The housing holds a 1 kW frameless motor behind a strain wave reducer in a robot joint. Its mounting face is z = 0, positive toward the reducer. The reducer has a Ø114 recess and twelve M5 screws on Ø132 that pass through this part into the link. Inside the reducer there is free room of Ø80, 24 deep. The link's bore is Ø142, then Ø115 from z = -8 on.

The housing carries a steel stator of Ø102 by 28, a ball bearing 45 x 58 x 7 with clearance C4 and, in front of it, a shaft seal 45 x 52 x 4. Behind it an end cap and a Ø114 brake are held by three M3 screws on Ø108, and an earth lug needs another M3. The end cap carries the rotor's rear bearing, and its 3 mm spigot sits in the housing's bore behind the stator. The gear pushes the bearing forward with up to 288 N. Stator and housing get 60 K warmer than the workshop, the bearing 45 K. 160 a year.

Stator and bearing must share one axis, or the air gap becomes uneven. So I turn both seats in one chucking from 6061, which also leads the heat into the link. The bolt holes follow on the mill.

Aluminium grows away from steel by about 11.6 µm a metre and kelvin. Over Ø102 and 60 K that is 0.07 mm, so the stator is shrunk in with 0.1 mm and still grips. The bearing's seat is 0.03 mm tight when cold. With the housing at 60 K and the bearing at 45 K, the seat outgrows the ring by 0.05 mm and leaves it 0.02 mm of play. It no longer grips then, but that is within the play of a usual H7 seat, and shifts the rotor by 0.01 mm at most.

To save length, bearing and seal move forward into a Ø70 snout that reaches 9.5 mm into the reducer. A 1 mm lip between them takes the gear's thrust. The 8 mm flange has a pilot of Ø113.98 for the reducer and 0.12 mm of play in the link, so only the reducer centres it. Round the stator the wall is 6 mm, enough for the M3 threads in its rear face.

The model, in CadQuery:

```python
"""Large motor housing."""

import math
import cadquery as cq

LEAD_IN = 0.5  # chamfer on bores, spigots and shaft ends
CLOSE = 0.02  # play of a locating spigot
EASY = 0.12  # play of the flange in the link's bore; the pilot centres it on the reducer
CLEARANCE = 5.5  # M5
TAP, PITCH = 3, 0.5

BEARING, WIDE = 58, 7  # 6809: outside and width
SEAL, SEAL_WIDE = 52, 4  # outside and width of a shaft seal
FLANGE, THICK, PCD, COUNT = 142, 8, 132, 12
BACK, SNOUT_D = 114, 70
STATOR, STACK, TUBE, BRAKE = 102, 28, 114, 14
PILOT, SNOUT = 1.5, 9.5  # heights on a motor's flange; the snout carries the seal and the front bearing into the flexspline
LIP = 2.2  # behind the rear bearing's outer ring
WARM_FIT = 0.03  # interference of both outer rings when cold, where clearance C4 leaves the balls free; a hot housing lets go of them
CAP_SPIGOT = 3
SHRINK = 0.001  # a stator's interference for each mm of its diameter: it still grips when the housing is 60 K warmer
BRAKE_SCREW, EARTH_SCREW = 30, 6  # lengths
BRAKE_ANGLES, EARTH_ANGLES = (60, 180, 300), (0,)

# Where the front bearing and the stator begin, and where housing and brake end
front = SNOUT - SEAL_WIDE - 1
shoulder = front - WIDE
stator = shoulder - 1.5
end = stator - STACK - 1 - CAP_SPIGOT
brake = end + CAP_SPIGOT - WIDE - LIP - BRAKE

# Radii
tube = TUBE / 2
flange = (FLANGE - EASY) / 2
pilot = (BACK - CLOSE) / 2
snout = SNOUT_D / 2
seal = SEAL / 2
lip = seal - 1
bearing = (BEARING - WARM_FIT) / 2
relief = STATOR / 2 - 2
stator_bore = round(STATOR * (1 - SHRINK), 2) / 2

c = LEAD_IN
s = 0.4  # chamfer on the thin lip between seal and bearing

housing = (
    cq.Workplane("XZ")
    .polyline([
        # outside, upwards
        (tube - c, end), (tube, end + c),
        (tube, -THICK),
        (flange - c, -THICK), (flange, -THICK + c),
        (flange, -c), (flange - c, 0),
        (pilot, 0),
        (pilot, PILOT - c), (pilot - c, PILOT),
        (snout, PILOT),
        (snout, SNOUT - c), (snout - c, SNOUT),
        # inside, downwards
        (seal + c, SNOUT), (seal, SNOUT - c),
        (seal, front + 1),
        (lip + s, front + 1), (lip, front + 1 - s),
        (lip, front + s), (lip + s, front),
        (bearing, front),
        (bearing, shoulder + c), (bearing + c, shoulder),
        (relief, shoulder),
        (relief, stator + c), (relief + c, stator),
        (stator_bore, stator),
        (stator_bore, end + c), (stator_bore + c, end),
    ])
    .close()
    .revolve(360, (0, 0), (0, 1))
)

case_bolts = (
    cq.Workplane("XY", origin=(0, 0, -THICK))
    .polarArray(PCD / 2, 180 / COUNT, 360, COUNT)
    .circle(CLEARANCE / 2)
    .extrude(THICK)
)
housing = housing.cut(case_bolts)


def tapped(depth):
    """A tapped hole with its tap drill, upwards from the origin."""
    core, bottom = TAP - PITCH, depth + 2 * PITCH
    return (
        cq.Workplane("XZ")
        .polyline([
            (0, 0), (TAP / 2, 0), (TAP / 2, depth),
            (core / 2, depth), (core / 2, bottom), (0, bottom + 0.18 * core),
        ])
        .close()
        .revolve(360, (0, 0), (0, 1))
    )


brake_depth = math.ceil(BRAKE_SCREW - (end - brake) + 0.5)
tail_radius = (STATOR + TUBE) / 4
for angles, depth in ((BRAKE_ANGLES, brake_depth), (EARTH_ANGLES, EARTH_SCREW + 1)):
    for angle in angles:
        a = math.radians(angle)
        housing = housing.cut(
            tapped(depth).translate((tail_radius * math.cos(a), tail_radius * math.sin(a), end))
        )

result = housing
```
